A gripper hangs from a rotary actuator, and this part turns with the shaft and carries it. Take the shaft's axis and the underside of the actuator's fixed cover as datum. The shaft is 17 mm thick, ends 17 mm below the cover and has a 5 mm key, 18 mm long with round ends, that stands 2 mm proud. Its bearing's inner ring, 22.8 mm outside, lies 3.5 mm up inside the cover, behind a circlip whose lugs leave a 26.2 mm circle free; an M8 screw with a 23 mm washer clamps from below. An 8 mm stop pin must run in the cover's track at radius 31, and two 6 mm magnets, 3 mm thick, pass a sensor at radius 43. The gripper has a 78 mm bore, M6 clearance holes at ±38 mm and a 6 mm pin hole at (38, 26), seen from above. On the same axes, key and stop pin point to -y, and the magnets lie on the x axis, one each side. Loads are 8.8 N·m of torque, 120 N of pull and 16 N·m of tilt. Twelve a year.

I mill this from 6061 as a plate 96 mm square and 12 mm thick, with a stepped hub above and a spigot below.

The hub reaches 5.5 mm up, which leaves 2 mm between plate and cover. Only its 21 mm nose touches the bearing, so it presses the inner ring and never rubs the outer one. The 25 mm step under the nose clears the circlip's lugs by 0.6 mm. The M8 screw clamps nose against ring. A tilt of 16 N·m is 1.5 kN at the nose's edge, well under the screw's preload. The bore runs 1 mm past the shaft's end, so the washer pulls on the plate and not on the shaft.

A keyway, broached because a milling cutter can't leave its corners square, takes the torque: 8.8 N·m at 8.5 mm is about 1 kN, or 40 MPa on the key's side.

Below, a 4 mm spigot with 0.04 mm of play centres the gripper, and a pressed pin fixes its angle. The M6 holes are tapped right through. Stop pin and magnets have their own holes.

The part in build123d (millimetres):

```python
"""Turntable; z = 0 is the plate's top, 2 mm below the cover, and x points to key and stop pin."""

from build123d import *

LOW = (Align.CENTER, Align.CENTER, Align.MIN)
HIGH = (Align.CENTER, Align.CENTER, Align.MAX)
SLIP = 0.02
SPIGOT_PLAY = 0.04
DOWEL = 6
PRESS = 0.02  # twice the scatter of pin and reamer
DOWEL_SEAT = DOWEL - PRESS
BEARING_D = 17
BEARING_SUNK = 3.5
KEY = 5
KEYWAY = 10.8
STRIKER = 8
STRIKER_AT = 31
MAGNET_D, MAGNET_T, MAGNET_AT, MAGNET_PLAY = 6, 3, 43, 0.1  # in the turntable, one north up and one south up
TABLE_W, TABLE_T, TABLE_GAP, TABLE_SPIGOT, TABLE_R, TABLE_BOLT, TABLE_DOWEL = 96, 12, 2, 4, 6, 38, (38, 26)  # bolts and dowel
TABLE_BOSS, TABLE_NOSE, TABLE_NOSE_H = 25, 21, 1  # only the hub's nose bears on the bearing's inner ring
TABLE_BOLTS = [(a * TABLE_BOLT, b * TABLE_BOLT) for a in (-1, 1) for b in (-1, 1)]
BODY_HOLLOW = 78


def outline(corners):
    """A flat shape through corners (x, y) or (x, y, radius)."""
    with BuildSketch() as sketch:
        with BuildLine():
            Polyline([c[:2] for c in corners], close=True)
        make_face()
        for x, y, radius in (c for c in corners if len(c) > 2):
            fillet(sketch.vertices().sort_by_distance((x, y, 0))[0], radius)
    return sketch.sketch


def fourfold(quarter):
    """The corners of a shape that is symmetric both ways, from those of its first quarter."""
    upper = [*quarter, *[(-x, y, *r) for x, y, *r in quarter[::-1]]]
    return [*upper, *[(x, -y, *r) for x, y, *r in upper[::-1]]]


def prism(corners, start, end, plane=Plane.XY, mode=Mode.ADD):
    """Extrudes an outline between two heights over a plane."""
    extrude(plane.offset(start) * outline(corners), amount=end - start, dir=plane.z_dir, mode=mode)


def rod(d, start, end, mode=Mode.ADD):
    with Locations((0, 0, min(start, end))):
        Cylinder(d / 2, abs(end - start), align=LOW, mode=mode)


def bore(d, depth, lead_in=0):
    """A flat-bottomed hole down from each current location."""
    Cylinder(d / 2, depth, align=HIGH, mode=Mode.SUBTRACT)
    if lead_in:
        Cone(d / 2, d / 2 + lead_in, lead_in, align=HIGH, mode=Mode.SUBTRACT)


TABLE_OUTLINE = fourfold([(TABLE_W / 2, TABLE_W / 2, TABLE_R)])
MAGNETS = [(0, -MAGNET_AT), (0, MAGNET_AT)]
TABLE_HUB_H = BEARING_SUNK + TABLE_GAP
TABLE_DOWEL_TURNED = (-TABLE_DOWEL[1], TABLE_DOWEL[0])  # the gripper's x axis is the turntable's y axis

with BuildPart() as table:
    prism(TABLE_OUTLINE, -TABLE_T, 0)
    rod(TABLE_BOSS, 0, TABLE_HUB_H - TABLE_NOSE_H)
    rod(TABLE_NOSE, 0, TABLE_HUB_H)
    rod(BODY_HOLLOW - SPIGOT_PLAY, -TABLE_T - TABLE_SPIGOT, -TABLE_T)
    Hole((BEARING_D + SLIP) / 2)
    Box(KEYWAY, KEY, 3 * TABLE_T, align=(Align.MIN, Align.CENTER, Align.CENTER), mode=Mode.SUBTRACT)
    for d, spots in ((6, TABLE_BOLTS), (DOWEL_SEAT, [TABLE_DOWEL_TURNED]), (STRIKER - PRESS, [(STRIKER_AT, 0)])):
        with Locations(*spots):
            Hole(d / 2)
    with Locations(*MAGNETS):
        bore(MAGNET_D + MAGNET_PLAY, MAGNET_T)

result = table.part
```
